Design the output gear that turns the brush roller of a robot vacuum cleaner at 1,100 rpm, with up to 0.15 Nm in a jam. All places are along its axis, from the gear case's outer face, positive into the case.

It is driven by a nylon idler with 28 teeth of module 0.8 and a shift of −0.3, 20.8 mm away, at 943 rpm; the idler's teeth stand from 9.5 to 14.4 mm. Two bronze bushes carry it: 7 mm bore from −3 to 3 mm, and 5 mm bore from 14.6 to 19.6 mm. A felt ring of 7 mm bore covers the first from −4.2 mm. The bushes' mouths are chamfered to 7.9 and 5.9 mm. Behind the first bush the case has a 7.9 mm bore, which narrows to 7.7 mm and ends at 9.3 mm.

The roller's end face is at −5 mm and has a 5.2 mm square socket, 9 mm deep. The roller has to slide off when its owner cleans it, and may drift toward the case. Dust and hair collect outside. We build 30,000 a year.

943 / 1,100 x 28 gives 24 teeth, and a shift of +0.3 keeps the 20.8 mm to the idler. Gear, shaft and drive square are one acetal moulding: nothing can slip, and acetal runs well both in bronze and against nylon.

The journals are 6.85 and 4.85 mm thick, 0.15 mm under their bores. Each has a straight land 2.8 mm long, with draft beyond it to release from the mould. At the felt ring the draft leaves 6.75 to 6.78 mm, so a ring of 7 mm bore would stand 0.11 mm clear all round, and dust and fine hair could reach the bush. A thicker journal can't close that gap, as it has to pass through the bush's own 7 mm bore. The ring's designer is therefore asked for a 6.5 mm bore: the journal is at least 0.25 mm thicker, so the felt rubs on it all round. The ring still slips over the square, which measures 6.4 mm across its rounded corners, and the gear needs no change for it. The gear's face stops 0.2 mm from the inner bush, which so takes the thrust of a drifting roller. A 7.5 mm collar ends 0.3 mm from the outer bush but takes no thrust, as it is narrower than the bush's chamfer. Outward, the gear's 8 mm hub lands on the case after 9.5 − 9.3 = 0.2 mm, on a rim only 0.13 mm wide. That is enough for the light pull when the roller slides off: even 10 N on its 3.2 mm² gives 3 MPa.

A 4.8 mm square, 5.4 mm long, enters the roller loosely and lets it slide off. Its shoulder at −4.6 mm stops a drifting roller. In a jam the square sees about 150 / 23 = 6.5 MPa. Holes cored from both ends keep the thick shaft from sinking, with 2 mm left between them.

The model, in FreeCAD:

```python
"""Roller gear."""

import math
import FreeCAD as App
import Part
from FreeCAD import Vector

DRAFT = 1
FINE = 0.6
COARSE_M = 0.8
SHIFT = 0.3
BACKLASH = 0.08
ROLLER_TEETH = 24
FINAL_Z = (9.5, 14.4)
SPINDLE_D, STUB_D, SQUARE = 7, 5, 4.8
ROLLER_BUSH = (SPINDLE_D, 10, 6)
ROLLER_BUSH_Z = -3
JOURNAL_PLAY = 0.15
JOURNAL_LAND = 2.8
BUSH_L = 5
ROLLER_X = 71
ROLLER_CASE_X = 78


def sin(a):
    return math.sin(math.radians(a))


def cos(a):
    return math.cos(math.radians(a))


def disc(d, z0, z1, taper=DRAFT):
    """A round prism that starts at z0 and narrows toward z1 by the taper."""
    height, direction = abs(z1 - z0), Vector(0, 0, z1 - z0)
    if not taper:
        return Part.makeCylinder(d / 2, height, Vector(0, 0, z0), direction)
    end = d / 2 - height * math.tan(math.radians(taper))
    return Part.makeCone(d / 2, end, height, Vector(0, 0, z0), direction)


def square(w, r, z):
    """The outline of a square with rounded corners."""
    edges, h, c = [], w / 2, w / 2 - r
    for turn in (0, 90, 180, 270):
        at = lambda x, y: Vector(x * cos(turn) - y * sin(turn), x * sin(turn) + y * cos(turn), z)
        edges.append(Part.makeLine(at(h, -c), at(h, c)))
        edges.append(Part.Arc(at(h, c), at(c + r * cos(45), c + r * sin(45)), at(c, h)).toShape())
    return Part.Wire(edges)


def teeth(module, count, shift, first, z):
    """Involute spur teeth of 20 degrees; one stands at the angle `first`."""
    involute = lambda a: math.tan(a) - a
    pitch, press = module * count / 2, math.radians(20)
    base, tip, root = pitch * math.cos(press), pitch + module * (1 + shift), pitch - module * (1.25 - shift)
    half = lambda r: math.degrees((math.pi / 2 + 2 * shift * math.tan(press) - BACKLASH) / count + involute(press) - involute(math.acos(min(base / r, 1))))

    def at(r, side, k):
        angle = first + 360 * k / count + side * half(r)
        return Vector(r * cos(angle), r * sin(angle), z)

    start = max(base, root)
    flank, edges = [start, (start + tip) / 2, tip], []
    for k in range(count):
        if base > root:
            edges.append(Part.makeLine(at(root, -1, k), at(base, -1, k)))
        edges.append(Part.Arc(*[at(r, -1, k) for r in flank]).toShape())
        edges.append(Part.makeLine(at(tip, -1, k), at(tip, 1, k)))
        edges.append(Part.Arc(*[at(r, 1, k) for r in reversed(flank)]).toShape())
        if base > root:
            edges.append(Part.makeLine(at(base, 1, k), at(root, 1, k)))
        edges.append(Part.makeLine(at(root, 1, k), at(root, -1, (k + 1) % count)))
    return Part.Face(Part.Wire(edges))


STUB_END = FINAL_Z[1] + 0.2 + BUSH_L


def webbed(outline, rim, hub):
    """A coarse gear, cored from both faces."""
    low, top = FINAL_Z
    gear = outline.extrude(Vector(0, 0, top - low))
    for z0, z1 in ((low, low + 1.4), (top, top - 1.4)):
        gear = gear.cut(disc(rim, z0, z1).cut(disc(hub, z0, z1, -DRAFT)))
    return gear


def journal(bore, root, end):
    """A straight land that runs in a bush, and draft beyond it."""
    land = root + math.copysign(JOURNAL_LAND, end - root)
    return [disc(bore - JOURNAL_PLAY, root, land, 0), disc(bore - JOURNAL_PLAY, land, end, FINE)]


def make_roller_gear():
    shoulder, collar = ROLLER_X + 2.4 - ROLLER_CASE_X, ROLLER_BUSH_Z + ROLLER_BUSH[2] + 0.3
    gear = webbed(teeth(COARSE_M, ROLLER_TEETH, SHIFT, 0, FINAL_Z[0]), 13.5, 8)
    pads = journal(STUB_D, FINAL_Z[1], STUB_END - 0.4)
    pads.append(disc(SPINDLE_D + 0.5, FINAL_Z[0], collar, FINE))
    pads += journal(SPINDLE_D, collar, shoulder)
    inset = 5.4 * math.tan(math.radians(FINE))
    pads.append(Part.makeLoft([
        square(SQUARE, 0.5, shoulder),
        square(SQUARE - 2 * inset, 0.5 - inset, shoulder - 5.4),
    ], True, True))
    gear = gear.multiFuse(pads).removeSplitter()
    gear = gear.cut(disc(2.5, STUB_END, shoulder + 2, FINE))
    return gear.cut(disc(2, shoulder - 5.4, shoulder, FINE))


result = make_roller_gear()
Part.show(result)
```
